At the right end of a laser engraver's beam, the carriage needs a firm end to its travel.

The datum is the corner where the beam's front face meets the end of a plastic socket that holds the beam; heights count from the centreline of the slot in that face.

- The carriage must stop 14 mm short of the socket.
- Its striker passes 1 to 5.5 mm off the beam's face, from 0 to 8 mm high. It can push with 44 N.
- The socket stands 5 mm proud of the beam and spans ±14 mm in height. Its front has two pilot holes for 2 mm screws, 2.5 mm in from its end, at heights −1 and −10.
- The slot takes an M3 slot nut.
- The push should not depend on friction in the slot.

One per machine, 100 a year.

The socket is the solid thing to push against, so the stop is a block that fills the 14 mm between it and the carriage. The 44 N then passes through in compression, and the screws only hold the block in place.

The body is 4 mm thick, which gives the striker 3 mm of overlap over 7 mm of height: 44 / 21 = 2.1 MPa, little for PETG. Next to the socket a lug, 5 mm wide and 26 mm high, spreads the push over the socket's end. The lower edge is flush with the socket's.

A 2 mm ear steps over the 5 mm rise and takes the two small screws. An M3 screw through the body goes to the slot nut and keeps the block flat on the beam.

I print it solid, standing on its lower edge with a brim, so the layers run along the push and through the ear's step.

CAD program (build123d, mm):

```python
"""End stop. Lies on the beam at z = 0, its lug against the socket's end and its ear on the socket's front; the carriage meets its left edge.
The origin is on the M3 screw's axis, at the slot's centreline and 9.5 short of the socket's end; X points to the socket, Y up."""

from build123d import *

RAIL = 20
M3_CLEAR = 3.4
BLOCK_W = 30
STOP, STOP_LUG, STOP_SCREW, STOP_DROP = (14, 21, 4), (5, 26), 4.5, 14
STOP_EAR, STOP_EAR_X, STOP_EAR_SCREWS = (5.5, 17, 2), 2.5, (-1, -10)

lug, socket = STOP[0] - STOP_SCREW, (BLOCK_W - RAIL) / 2
with BuildPart() as stop:
    with Locations((lug, -STOP_DROP)):
        Box(*STOP, align=(Align.MAX, Align.MIN, Align.MIN))
        Box(*STOP_LUG, socket + STOP_EAR[2], align=(Align.MAX, Align.MIN, Align.MIN))
    with Locations((lug, -STOP_DROP, socket)):
        Box(*STOP_EAR, align=(Align.MIN, Align.MIN, Align.MIN))
    Hole(M3_CLEAR / 2)
    with Locations(*[(lug + STOP_EAR_X, y) for y in STOP_EAR_SCREWS]):
        Hole(1.2)

result = stop.part
```
